- The grip at each end of a flexible jumper lead in a press-stud electronics set. A child clips it on and pulls it off, often by the lead.
- Datum: the face that its upper stud stands on, z = 0, on the stud's axis.
- Stud above: flange 7 mm, shank 2 mm. It clamps this part and a 0.3 mm brass tag, 2.6 mm together.
- Tag below: ring 6.5 mm wide; its crimp runs out to 5.7 mm from the axis, hangs 2.1 mm below the tag's upper face and is 2.3 mm wide.
- Lead: 1.7 mm over the insulation, leaves sideways.
- Socket under the tag: neck 6.5 mm across; its 11.5 mm rim starts at z = -4.5.
- Neighbouring studs are 28 mm away.
- 80,000 a year.

Children pull the lead, not the end, so the pull must not reach the strands. The part is a small ABS cap with a skirt, and the skirt has one notch, 1.7 mm wide. The lead passes through it; the 2.3 mm crimp behind does not, and stops against the skirt.

The cap is 14 mm across, enough for two fingers and half the grid pitch. Its top is 2.3 mm thick, which with the 0.3 mm tag makes the stud's grip. The hole is 2.2 mm, free on the shank.

The skirt goes down to z = -3.6 and stays 0.9 mm above the socket's rim. Inside it is 11.7 mm across, so the crimp's end at 5.7 just fits.

Everything opens downward, so a plain two-part mould makes it. The upper edge is rounded by 0.5 mm.

The part in FreeCAD (millimetres):

```python
"""Lead end."""

import math

import FreeCAD as App
import Part
from FreeCAD import Vector

DRAFT = 1
RIVET_HOLE = 2.2
GRIP = 2.6
STRIP_T = 0.3
DISC_D, DISC_H, SKIRT_T = 14, 3.6, 1.2
LEAD_D = 1.7


def at_height(shape, z):
    return [e for e in shape.Edges if abs(e.CenterOfMass.z - z) < 1e-3]


def stud_carrier(d, wall):
    """An open shell with a stud in the middle."""
    top_r = d / 2 - DISC_H * math.tan(math.radians(DRAFT))
    shell = Part.makeCone(d / 2, top_r, DISC_H, Vector(0, 0, -DISC_H))
    shell = shell.makeFillet(0.5, at_height(shell, 0))
    pocket = Part.makeCylinder((d - 2 * SKIRT_T + 0.1) / 2, DISC_H - wall, Vector(0, 0, -DISC_H))
    hole = Part.makeCylinder(RIVET_HOLE / 2, DISC_H + 1, Vector(0, 0, -DISC_H))
    return shell.cut(pocket).cut(hole)


wall = GRIP - STRIP_T
p = stud_carrier(DISC_D, wall)
lead = Part.makeBox(DISC_D, LEAD_D, DISC_H - wall, Vector(0, -LEAD_D / 2, -DISC_H))
p = p.cut(lead)  # way out for the lead, narrower than the crimp behind it

result = p.removeSplitter()
Part.show(result)
```
